A drone's landing leg is raised by a servo shaft with a pair of cranks, one on each side of the leg. Design the crank; 600 are needed a year.

From the shaft's axis, along the crank:
- 0 mm: 8 mm steel shaft, which must not slip.
- 30 mm: 4 mm cross pin. It carries the leg's spring and stops the link just past dead centre.
- 45 mm: 6 mm knee pin, on which the link turns.
- Both cross pins tie the pair together and must stay fixed in the cranks.

Between the link and the shaft's bush there is 6.3 mm. The crank swings 73°. The servo can give the pair 12 N m at its peak. With the leg down, each link pushes with about 510 N, almost in line with the crank.

Half the servo's peak, 6 N m, bends each crank, and the worst place is the hub, where the shaft's bore and its locking pin both take metal away. I give the hub a 16 mm diameter and 6 mm thickness. With a 3 mm pin hole across it, half the thickness is left beside the bore: 112 mm³, or 54 MPa. 7075 carries that easily.

That pin goes through hub and shaft, square to the arm, so the drive does not rely on clamping. From the hub the arm tapers to a 12 mm end, which leaves 3 mm round the knee pin. The cross pins are pressed into slightly tight bores, with a lead-in at both faces so that they start straight.

At 6 mm thick the crank keeps 0.3 mm of side play in all. The outline and the pin bores are milled in one setting, which holds the 30 and 45 mm spacings; the back is then faced.

The model, in OpenSCAD:

```openscad
// Gear crank.

$fn = 96;
eps = 0.01;

DOWEL_TIGHT = 0.02;
LEAD_IN = 0.4;
PIN_D = 8;
LINK_PIN_D = 6;
CRANK_L = 45;
SPRING_PIN_R = 30;
SPRING_PIN_D = 4;
CRANK_T = 6;
CRANK_PIN_D = 3;

hub = 8;
end = 6;

// Hole along y, right through, at [x, z].
module cross_hole(at, d, span = 100) {
    translate([at[0], 0, at[1]])
        rotate([90, 0, 0])
            cylinder(h = span, d = d, center = true);
}

// Seat along y, at [x, z], with a lead-in at both faces.
module bore(at, d, width) {
    cross_hole(at, d);
    for (side = [-1, 1])
        translate([at[0], 0, at[1]])
            rotate([side * 90, 0, 0])
                translate([0, 0, width / 2 - 2 * LEAD_IN])
                    cylinder(h = 2 * LEAD_IN + eps, r1 = d / 2 - LEAD_IN, r2 = d / 2 + LEAD_IN + eps);
}

module crank() {
    difference() {
        rotate([90, 0, 0])
            linear_extrude(height = CRANK_T, center = true)
                hull() {
                    circle(hub);
                    translate([CRANK_L, 0])
                        circle(end);
                }
        bore([0, 0], PIN_D, CRANK_T);
        bore([SPRING_PIN_R, 0], SPRING_PIN_D - DOWEL_TIGHT, CRANK_T);
        bore([CRANK_L, 0], LINK_PIN_D - DOWEL_TIGHT, CRANK_T);
        cylinder(h = 4 * hub, d = CRANK_PIN_D - DOWEL_TIGHT, center = true);
    }
}

crank();
```
